The housing of a zoom camera, carried on one side of a robot's tilting head. 80 a year, and as many mirror-image ones for a thermal camera on the other side.

Datum: the tilt axis where it meets the housing's inner side.
- A hub carries it: a 28 mm boss enters on the axis, and a flange lies outside against the housing, with four M3 screws on a 37 mm circle, at 45° to the vertical.
- Camera: axis 43 mm outward, 48 high and 44 wide, from 30 behind to 42 ahead. Its foot stands 41 below the axis and takes M3 screws from below at 15 behind and 25 ahead.
- Front cap: joins 44 ahead, with four M3 screws at 6 mm outward, 38 up and down, and 67 outward, 35 up and down.
- Rear cap: slips in and is held by two screws through the roof, 56 behind, 23 and 51 outward.
- A sun hood leaves 48 mm above the axis and 78 outward.
- A 0.5 kg sensor may be added on the front.

The housing has one section along its whole length, and bars for both cameras can come from one die: turned end for end, the same profile is the mirror image. So it is an extrusion in 6063, sawn to 118 mm, which leaves only holes to machine.

The section is 76 × 88 mm and fits under the hood. Roof, floor and outer side are 3 mm thick. The inner side is 5 mm, because the hub's four M3 screws thread into it and carry camera, caps and any added sensor: the sensor's 0.5 kg at about 80 mm ahead is only 0.4 N m of twist. With housing and hood it all weighs about 1.4 kg and hangs some 40 mm outward, which adds 0.55 N m of bending, or under 10 N of pull in each upper screw.

The four corners are left thick inside the profile, so that the front cap's screws find 9 mm of thread in the end face without any added bosses. The outer corners have a 16 mm radius, the inner ones 4.

A 28.2 mm bore centres the housing on the hub. The camera's foot stands on the floor, which puts its lens level with the tilt axis. The outside is painted.

CAD program (CadQuery, mm):

```python
"""Zoom tube. x forward, y outward, z up. The origin lies on the tilt axis, 39 mm inward of the housing's inner side."""

import cadquery as cq

SIDES = (1, -1)
PITCH = {3: 0.5, 4: 0.7, 5: 0.8, 6: 1}
CLEARANCE = {3: 3.4, 4: 4.5, 5: 5.5, 6: 6.6}

CAMERA_IN, CAMERA_OUT, CAMERA_H, CAMERA_MID = 39, 115, 88, 82
TUBE_REAR = -74
TUBE_FRONT = 44
CAMERA_PORTS = [(y, side * z) for y, z in ((CAMERA_IN + 6, 38), (CAMERA_OUT - 9, 35)) for side in SIDES]
HOOD_SCREWS = [(x, y) for x in (-56, 56) for y in (62, 90)]
CORE_SCREWS = [(x, CAMERA_MID) for x in (-15, 25)]
FLANGE_BOSS = 28


def both_edges(points):
    """Half an outline, and its mirror image across y = 0."""
    return [*points, *[(y, -z) for y, z in reversed(points)]]


top = CAMERA_H / 2
length = TUBE_FRONT - TUBE_REAR
room_points = both_edges([(CAMERA_IN + 5, top - 13), (CAMERA_IN + 12, top - 12), (CAMERA_IN + 13, top - 3), (CAMERA_OUT - 16, top - 3),
                          (CAMERA_OUT - 14, top - 14), (CAMERA_OUT - 3, top - 16)])
room = cq.Sketch().polygon([*room_points, room_points[0]]).vertices().fillet(2)

rear = cq.Workplane("YZ", origin=(TUBE_REAR, 0, 0))
front = cq.Workplane("YZ", origin=(TUBE_FRONT, 0, 0))
inner_side = cq.Workplane("XZ", origin=(0, CAMERA_IN, 0))
upper_side = cq.Workplane("XY", origin=(0, 0, top))
lower_side = cq.Workplane("XY", origin=(0, 0, -top))

tube = (
    rear.center((CAMERA_IN + CAMERA_OUT) / 2, 0)
    .rect(CAMERA_OUT - CAMERA_IN, CAMERA_H)
    .extrude(length)
    .edges("|X").edges("<Y").fillet(4)
    .edges("|X").edges(">Y").fillet(16)
    .cut(rear.placeSketch(room).extrude(length))
)

# tapped ports in the front end
tube = (
    tube.copyWorkplane(front)
    .pushPoints(CAMERA_PORTS).circle(3 / 2).cutBlind(-9)
    .copyWorkplane(front)
    .pushPoints(CAMERA_PORTS).circle((3 - PITCH[3]) / 2).cutBlind(-(9 + 3 * PITCH[3]))
)

# flange boss and its screws
tube = (
    tube.copyWorkplane(inner_side)
    .circle((FLANGE_BOSS + 0.2) / 2).cutBlind(-5)
    .copyWorkplane(inner_side)
    .polarArray(18.5, 45, 360, 4).circle(3 / 2).cutBlind(-5)
)

# clearance holes for the hood's rear screws and the core's screws
tube = (
    tube.copyWorkplane(upper_side)
    .pushPoints([(x, y) for x, y in HOOD_SCREWS if x < 0]).circle(CLEARANCE[3] / 2).cutBlind(-3)
    .copyWorkplane(lower_side)
    .pushPoints(CORE_SCREWS).circle(CLEARANCE[3] / 2).cutBlind(3)
)

result = tube
```
